- A folding drone arm needs a fixed stop for its open position, which also anchors the hand nut that locks it.
- Datum: the open arm's axis is x, outward; y is level; z is up.
- The arm turns on a vertical pin at x = -9, y = -26. Its square shoulder arrives at x = 13, on the +y side, and a flat on the arm sweeps past at y = 15.
- The lock nut rides on the arm, coaxial with x. Its M48 × 2 thread spans x = 3 to 17 when the shoulder is home.
- The stop stands between two 3 mm frame plates 56 mm apart, whose dowel holes are reamed to 3.06 mm in one jig with the hinge pin's.
- Room: x no less than -20, y no more than 46.
- Loads: 410 N from the nut; up to 23 N m about the pin.
- Spares must interchange. Dust and chemicals. 2,000 a year.

The stop must meet a moving shoulder squarely and carry a thread on the arm's axis, so both faces belong on one solid piece. I mill it from 6061-T6 flat bar, then turn the tongue about the arm's axis.

The tongue ends at x = 13, about 45 mm from the pin; 23 N m there is some 510 N. It is cut away below y = 15.3, which lets the arm's flat pass with 0.3 mm to spare. That leaves thread on about 100° of arc. An undercut behind the thread gives the tool room to run out.

The body fills the 56 mm between the plates, from x = -16 to 0. At each end two M5 screws clamp it and two 3 mm dowels place it. The dowels press into the stop and slip into slightly larger plate holes, so a spare goes in without reaming. One plate must come off for it, since the dowels stand 3 mm out at both ends. All holes are drilled from the tongue in a jig, since the tongue is what sets the arm's angle.

CAD program (FreeCAD, mm):

```python
"""Arm stop. The root's shoulder lies against the tip of its tongue, 45 from the pin; the lock nut screws onto the tongue, M48 x 2."""

import FreeCAD as App
import Part
from FreeCAD import Vector

GAP, PLATE = 56, 3  # two plates and the room between them make a bulkhead
ROOT_FLAT = 15
TONGUE, STOP_BACK, STOP_FLAT, STOP_SIDE = 13, -16, ROOT_FLAT + 0.3, 42  # the lock under the nut
STOP_SCREWS, STOP_DOWELS, DOWEL = [(-8, 21), (-8, 36)], [(-12.5, 28.5), (-3.5, 28.5)], (3, 8)
LOCK_D = 48
LOCK_RELIEF = 45.2
NUT_MOUTH = 3
PITCH = {3: 0.5, 4: 0.7, 5: 0.8, 6: 1, 8: 1.25}


def turned(profile, at=Vector(0, 0, 0), along=Vector(0, 0, 1)):
    """A body of revolution from (radius, height) points."""
    points = [Vector(r, 0, z) for r, z in profile]
    face = Part.Face(Part.makePolygon(points + points[:1]))
    body = face.revolve(Vector(0, 0, 0), Vector(0, 0, 1), 360)
    body.Placement = App.Placement(at, App.Rotation(Vector(0, 0, 1), along))
    return body


def block(x, y, z):
    return Part.makeBox(x[1] - x[0], y[1] - y[0], z[1] - z[0], Vector(x[0], y[0], z[0]))


def drill(body, holes):
    """Cuts the holes, each with its drill's point; a blind thread has three more pitches of core hole."""
    tools = []
    for at, along, d, depth, kind in holes:
        r, core = d / 2, (d - PITCH[d]) / 2 if kind == "blind" else d / 2
        floor = depth + 3 * PITCH[d] if kind == "blind" else depth
        steps = [(r, depth), (core, depth)] if kind == "blind" else []
        tools.append(turned([(0, -1), (r, -1), *steps, (core, floor), (0, floor + 0.6 * core)], at, along))
    return body.cut(tools)


# holes: at, along, d, depth, kind (ream or blind (tapped))
STOP_HOLES = [(Vector(x, y, way * GAP / 2), Vector(0, 0, -way), 5, 9, "blind") for x, y in STOP_SCREWS for way in (1, -1)]
DOWEL_HOLES = [(Vector(x, y, way * GAP / 2), Vector(0, 0, -way), DOWEL[0], DOWEL[1] - PLATE + 1, "ream") for x, y in STOP_DOWELS for way in (1, -1)]
ALONG_ARM = Vector(1, 0, 0)
TONGUE_OUTSIDE = [(LOCK_D / 2 - 1.3, TONGUE), (LOCK_D / 2, TONGUE - 1.3), (LOCK_D / 2, NUT_MOUTH), (LOCK_RELIEF / 2, NUT_MOUTH), (LOCK_RELIEF / 2, 0.5), (LOCK_D / 2, 0.5), (LOCK_D / 2, 0)]
drilled = True

part = turned([(0, TONGUE), *TONGUE_OUTSIDE, (0, 0)], along=ALONG_ARM)
part = part.common(block((-1, TONGUE + 1), (STOP_FLAT, STOP_SIDE), (-GAP / 2, GAP / 2)))
part = part.fuse(block((STOP_BACK, 0), (STOP_FLAT, STOP_SIDE), (-GAP / 2, GAP / 2))).removeSplitter()
if drilled:
    part = drill(part, STOP_HOLES + DOWEL_HOLES)

result = part
Part.show(result)
```
